After winding, each slot of a servo motor's stator must be shut towards the rotor, and its two coils, which may belong to different phases, must be kept apart. Please design the piece that does both.

Measured from the motor's axis along each tooth, the shoes' outer faces are at 26.9 mm and the coils begin at 29.6 mm. The teeth are 8 mm wide and 30° apart, and carry 0.3 mm of film on their sides. Between the two coils a gap of 2.3 mm runs outward to the film on the slot's floor, 40.2 mm from the axis.

The film is 65 mm long. The piece is pushed in from one end, and resin then soaks the whole winding. Class F heat, 230 V; it should resist flame. We use 24,000 a year.

One constant section can do both jobs, so this is an extruded profile of flame-retardant, glass-filled PBT, sawn to 65 mm, the length of the film.

The head fills the space between shoes and coils. It is 2.6 mm thick, with 0.05 mm of play on every side so that it slides in. Its underside is a shallow V, because the shoes of the two teeth lie 30° to each other. Covering the shoes completely makes any path from wire to iron go round the head, which keeps the 2.7 mm between them as creepage.

The fin stands in the gap between the coils. At 1.4 mm it leaves 0.45 mm on each side for uneven turns, and it ends 40 mm from the axis, 0.2 mm short of the film on the floor. The resin fixes the piece, so it needs no catch.

CAD program (CadQuery, mm):

```python
"""Slot wedge."""

import math
import cadquery as cq

SLOTS = 12
SHEETS = 120
SHEET_T = 0.5
TOOTH_W = 8
SHOE = 26.9
LINER_T = 0.3
LINER_PROUD = 2.5
WEDGE_FIN, WEDGE_TIP, WEDGE_PLAY = 1.4, 40, 0.05
COIL_INNER = 29.6
STACK = SHEETS * SHEET_T
HALF_SLOT = math.pi / SLOTS


def beside_tooth(along, across):
    """A point given along and across a tooth, in the frame of the slot that follows it, which lies along X."""
    return along * math.cos(HALF_SLOT) + across * math.sin(HALF_SLOT), across * math.cos(HALF_SLOT) - along * math.sin(HALF_SLOT)


def both_sides(points):
    return points + [(x, -y) for x, y in reversed(points)]


LINER_L = STACK + 2 * LINER_PROUD


def wedge_corners():
    """A head between the shoes and the coils, and a fin between the two coils."""
    under, over, side, fin = SHOE + WEDGE_PLAY, COIL_INNER - WEDGE_PLAY, TOOTH_W / 2 + LINER_T + WEDGE_PLAY, WEDGE_FIN / 2
    root = ((over - fin * math.sin(HALF_SLOT)) / math.cos(HALF_SLOT), -fin)
    return [(under / math.cos(HALF_SLOT), 0), *both_sides([beside_tooth(under, side), beside_tooth(over, side), root, (WEDGE_TIP, -fin)])]


wedge = cq.Workplane("XY").polyline(wedge_corners()).close().extrude(LINER_L)

result = wedge
```
